The front half of a robot guard's blue shirt: a skin over a steel torso frame, 100 a year. The datum is the belt's top edge, in the upright seam plane, on the centre line.

- A back skin meets it at the seam plane.
- Frame inside: 118 mm to each side, 45 ahead of the seam, up to 295 high.
- Shoulder sleeves, 87 mm thick, leave sideways at height 245, centred on the seam.
- Neck: 86 mm, centred on the seam. A glued collar hides the skin's top edge, but for 34 mm in the middle of the front.
- Screen: 260 x 178 mm, the centre of its rear face 101 ahead and 193 up, leaning back 6°. Four M4 screws, on a 75 mm square, go from behind through a bracket and the skin into the screen; leads pass at the centre.
- Camera, 16 mm, at height 66. Four 6 mm microphones at 284, 17 and 51 to each side. Three buttons with 4 mm pegs at 43, 88 and 305.
- It must come off for service.

The screen's push goes straight to the bracket, so the skin only has to keep its shape. At 100 a year a vacuum-formed ABS sheet suits it: one simple tool, with a finished wall of 2.5 mm.

The body is widest at the seam plane all the way up, so the shell draws off its tool forwards. It ends 0.2 mm ahead of the seam plane. Half-round armholes of 90 mm clear the sleeves by 1.5 mm.

A flat is formed into the front at the screen's angle. The screen and its bracket clamp the skin there through four 4.5 mm holes, so the chest shows no screws and comes off once back and screen are removed. A 20 mm hole guides the leads.

Holes for camera, microphones and button pegs are drilled square to the surface after trimming, so that their rims sit flush.

The model, in build123d:

```python
"""Chest. It faces -y, and z is the height above the floor; the brief's datum is at (0, 8, 981)."""

import math
from bisect import bisect
from functools import cache
from itertools import accumulate
from build123d import *

ADD, CUT, KEEP = Mode.ADD, Mode.SUBTRACT, Mode.INTERSECT
SIDES = (-1, 1)
FAR = 2000


def about(size, middle=0):
    return middle - size / 2, middle + size / 2


def polar(r, angle):
    return r * math.cos(math.radians(angle)), r * math.sin(math.radians(angle))


def corners(across, along, middle=(0, 0)):
    return [(middle[0] + i * across / 2, middle[1] + j * along / 2) for i in SIDES for j in SIDES]


def facing(origin, way, x=None):
    """The place at origin whose +Z points that way."""
    return Plane(Vector(origin), x_dir=x, z_dir=Vector(way)).location


MIDDLE = 8  # y of the spine, the shoulder axes, the neck and the seam between chest and back
TORSO_ROWS = tuple((z, half, front, back, MIDDLE, n, n) for z, half, front, back, n in (
    (965, 144, -98, 101, 2.4), (1030, 141, -100, 102, 2.5), (1085, 139, -102, 103, 2.6), (1150, 144, -102, 106, 2.6), (1200, 152, -97, 107, 2.6),
    (1245, 158, -86, 103, 2.6), (1272, 158, -73, 93, 2.6), (1288, 146, -62, 83, 2.5), (1304, 110, -51, 71, 2.3), (1320, 68, -41, 59, 2.1), (1330, 46, -34, 51, 2)))
TORSO_BOTTOM, TORSO_TOP, TORSO_WALL, TORSO_SEAM = 981.5, 1320, 2.5, 0.4
SHOULDER_Z, ARMHOLE, ARMHOLE_X = 1226, 90, 163
BACK_FLAT = 98
TABLET = (260, 178)
TABLET_DEPTH = 28
TABLET_Y = -121
TABLET_Z = 1177
TABLET_TILT = 6
VESA = 75  # VESA 75, M4
TABLET_PLACE = Pos(0, TABLET_Y, TABLET_Z) * Rot(90 - TABLET_TILT, 0, 0) * Pos(0, 0, -TABLET_DEPTH)
TABLET_LEAD = 20
BUTTON_HEIGHTS = (1024, 1069, 1286)
BUTTON_PEG = 4
CAMERA_Z, CAMERA_D = 1047, 16
MIC_XS, MIC_Z, MIC_D = (-51, -17, 17, 51), 1265, 6


def rod(d, a, b, mode=ADD):
    way = Vector(b) - Vector(a)
    add(Solid.make_cylinder(d / 2, way.length, Plane(Vector(a), z_dir=way)), mode=mode)


def block(xs=(-FAR, FAR), ys=(-FAR, FAR), zs=(-FAR, FAR), mode=ADD):
    low, high = zip(sorted(xs), sorted(ys), sorted(zs))
    add(Solid.make_box(*(b - a for a, b in zip(low, high)), Plane(low)), mode=mode)


@cache
def row_at(rows, z):
    """The sizes at height z, on curves that pass through the rows and never overshoot them."""
    def slope(i, j):
        steps = [(rows[n + 1][j] - rows[n][j], rows[n + 1][0] - rows[n][0]) for n in (i - 1, i) if 0 <= n < len(rows) - 1]
        (p, g), (q, h) = steps[0], steps[-1]
        return 3 * (g + h) / ((2 * h + g) * g / p + (h + 2 * g) * h / q) if p * q > 0 else 0

    k = min(max(bisect([r[0] for r in rows], z) - 1, 0), len(rows) - 2)
    h = rows[k + 1][0] - rows[k][0]
    t = (z - rows[k][0]) / h
    return [(1 + 2 * t) * (1 - t) ** 2 * rows[k][j] + t * t * (3 - 2 * t) * rows[k + 1][j] + h * t * (1 - t) * ((1 - t) * slope(k, j) - t * slope(k + 1, j))
            for j in range(1, len(rows[0]))]


def skin(rows, z, turn):
    """The point of a sculpted body at height z, so many degrees from its front toward +x."""
    half, front, back, mid, full_front, full_back, *shift = row_at(rows, z)
    c, s = polar(1, turn)
    deep, n = (mid - front, full_front) if c > 0 else (back - mid, full_back)
    r = (abs(c) ** n + abs(s) ** n) ** (-1 / n)
    return Vector(sum(shift) + half * r * s, mid - deep * r * c, z)


def normal(rows, z, turn):
    return (skin(rows, z, turn + 0.1) - skin(rows, z, turn - 0.1)).cross(skin(rows, z + 0.1, turn) - skin(rows, z - 0.1, turn)).normalized()


def on_skin(rows, x, z, side):
    """The place on the front (-1) or back (1) of a sculpted body, +Z outward."""
    half, _, _, _, *fullness = row_at(rows, z)
    n = fullness[side > 0]
    turn = math.degrees(math.atan2(x / half, -side * (1 - abs(x / half) ** n) ** (1 / n)))
    return facing(skin(rows, z, turn), normal(rows, z, turn))


def on_front(rows, x, z):
    return on_skin(rows, x, z, -1)


def evenly(values, points, count):
    """The values at count even steps along the line through their points."""
    run = [0, *accumulate((b - a).length for a, b in zip(points, points[1:]))]
    spots = [(min(bisect(run, s := run[-1] * k / count), len(run) - 1) - 1, s) for k in range(count + 1)]
    return [values[i] + (values[i + 1] - values[i]) * (s - run[i]) / (run[i + 1] - run[i]) for i, s in spots]


def section(rows, z, wall=0, count=32):
    """The outline at height z, one wall under the skin."""
    turns, points = range(180, 541, 3), []
    for turn in evenly(turns, [skin(rows, z, t) for t in turns], count)[:-1]:
        n = normal(rows, z, turn)
        points.append(skin(rows, z, turn) - Vector(n.X, n.Y) * wall / (1 - n.Z ** 2))
    return Wire(Edge.make_spline(points, periodic=True, parameters=list(range(count + 1))))


@cache
def lofted(rows, z0, z1, wall=0, count=16, edge=0):
    """A sculpted body from z0 to z1, one wall under its skin; edge is the radius of its top."""
    heights = [z0 + (z1 - 2.2 * edge - z0) * k / 100 for k in range(101)]
    rim = [(edge - wall, -0.6 * edge), (edge - wall, -0.25 * edge), *(polar(edge - wall, 15 * k) for k in range(7))]
    return Solid.make_loft([section(rows, z, wall) for z in evenly(heights, [skin(rows, z, 75) for z in heights], count)]
                           + [section(rows, z1 - edge + up, edge - out) for out, up in rim if edge])


def drill_through(holes, wall):
    add([at * Rot(0, 0, 45) * Solid.make_cylinder(d / 2, wall + 4, Plane.XY.offset(-wall - 2)) for at, d in holes], mode=CUT)


@cache
def torso_body(wall=0):
    """The shirt, with its armholes and the flats for tablet and back screws; it runs on past the trim lines."""
    with BuildPart() as body:
        add(lofted(TORSO_ROWS, TORSO_BOTTOM - 12, TORSO_TOP + 5, wall, 36))
        rod(ARMHOLE + 2 * (TORSO_WALL - wall), (-ARMHOLE_X - 8, MIDDLE, SHOULDER_Z), (ARMHOLE_X + 8, MIDDLE, SHOULDER_Z))
        block(ys=(BACK_FLAT - wall, FAR), mode=CUT)
        with Locations(TABLET_PLACE):
            block(about(TABLET[0]), about(TABLET[1]), (-wall, 50), CUT)
    return body.part


def torso_shell(side):
    add(torso_body())
    block(about(2 * ARMHOLE_X), (MIDDLE + side * TORSO_SEAM / 2, MIDDLE + side * 300), (TORSO_BOTTOM, TORSO_TOP), KEEP)
    add(torso_body(TORSO_WALL), mode=CUT)


def vesa_holes():
    return [TABLET_PLACE * Pos(x, y) for x, y in corners(VESA, VESA)]


def chest_holes():
    return [*((at, 4.5) for at in vesa_holes()), (TABLET_PLACE, TABLET_LEAD),
            *((on_front(TORSO_ROWS, 0, z), BUTTON_PEG) for z in BUTTON_HEIGHTS),
            *((on_front(TORSO_ROWS, x, MIC_Z), MIC_D) for x in MIC_XS),
            (on_front(TORSO_ROWS, 0, CAMERA_Z), CAMERA_D)]


@cache
def make_chest():
    with BuildPart() as chest:
        torso_shell(-1)
        drill_through(chest_holes(), TORSO_WALL)
    return chest.part


result = make_chest()
```
